Three of these sheets, stacked, keep the heat of a press's hot plate from its steel cover. That makes 1,200 sheets a year.

Datum: centre of the plate, x across, y to the rear.

- Plate: 380 x 500 mm, corners of 12 mm radius, up to 235 °C. Between plate and cover there are 36 mm, to be filled.
- Loss through the stack should stay under 100 W.
- Four 14 mm pillars stand at (±172, ±232).
- The middle must stay open for the plate's carrier (±56 by ±40) and its tail, which runs back to y = 110 and is 44 mm wide at most. Two more 14 mm pillars stand there, at (0, ±38); the front one reaches y = -45, past the carrier.
- Also open: a cut-out with its wires round (0, 155), element ends at (±30, 200), sensor and earth screws from x = -12 to 12 at y = 228, and a cable entry at (62, 222).
- The sheets are laid over all this from above.

At 235 °C the sheet has to be mineral fibre, so it is mineral wool felt, good to 600 °C. Each is 12 mm thick, and three fill the 36 mm. With a conductivity of about 0.06 W/mK, 0.19 m² and 160 K across the stack, the loss is roughly 50 W.

A knife die cuts the outline and all openings in one stroke, so one die serves all three layers. The outline follows the plate: 380 x 500 mm with 12 mm corners.

A single connected window takes everything in the middle, because the sheet must drop over parts that are already wired. It is 120 mm wide round the carrier, which leaves 4 mm at each side. It narrows to 52 mm along the tail and the cut-out, then widens at the rear, from x = -40 to 82, for the element ends, sensor and cable entry. The four corner pillars get 15 mm holes, 1 mm over their size, and keep the sheets from shifting.

CAD program (FreeCAD, mm):

```python
"""Insulation."""

import FreeCAD as App
import Part
from FreeCAD import Vector

SIDES = (-1, 1)
TABLE_W = 380
TABLE_L = 500
TABLE_R = 12
PILLAR_D = 14
PILLAR_CORNER = (172, 232)
CORNER_PILLARS = [(a * PILLAR_CORNER[0], b * PILLAR_CORNER[1]) for a in SIDES for b in SIDES]
WOOL_T = 12

WOOL_WINDOW = [(60, -48), (60, 44), (26, 44), (26, 178), (82, 178), (82, 240), (-40, 240), (-40, 178), (-26, 178), (-26, 44), (-60, 44), (-60, -48)]
WOOL_WINDOW_R = 5


def vertical_edges(shape):
    return [e for e in shape.Edges if e.BoundBox.ZLength > WOOL_T / 2]


outline = Part.makePolygon([Vector(x, y, 0) for x, y in WOOL_WINDOW + WOOL_WINDOW[:1]])
window = Part.Face(outline).extrude(Vector(0, 0, WOOL_T))
window = window.makeFillet(WOOL_WINDOW_R, vertical_edges(window))

sheet = Part.makeBox(TABLE_W, TABLE_L, WOOL_T, Vector(-TABLE_W / 2, -TABLE_L / 2, 0))
sheet = sheet.makeFillet(TABLE_R, vertical_edges(sheet))

holes = [Part.makeCylinder((PILLAR_D + 1) / 2, WOOL_T, Vector(x, y, 0)) for x, y in CORNER_PILLARS]

result = sheet.cut(holes).cut(window)
Part.show(result)
```
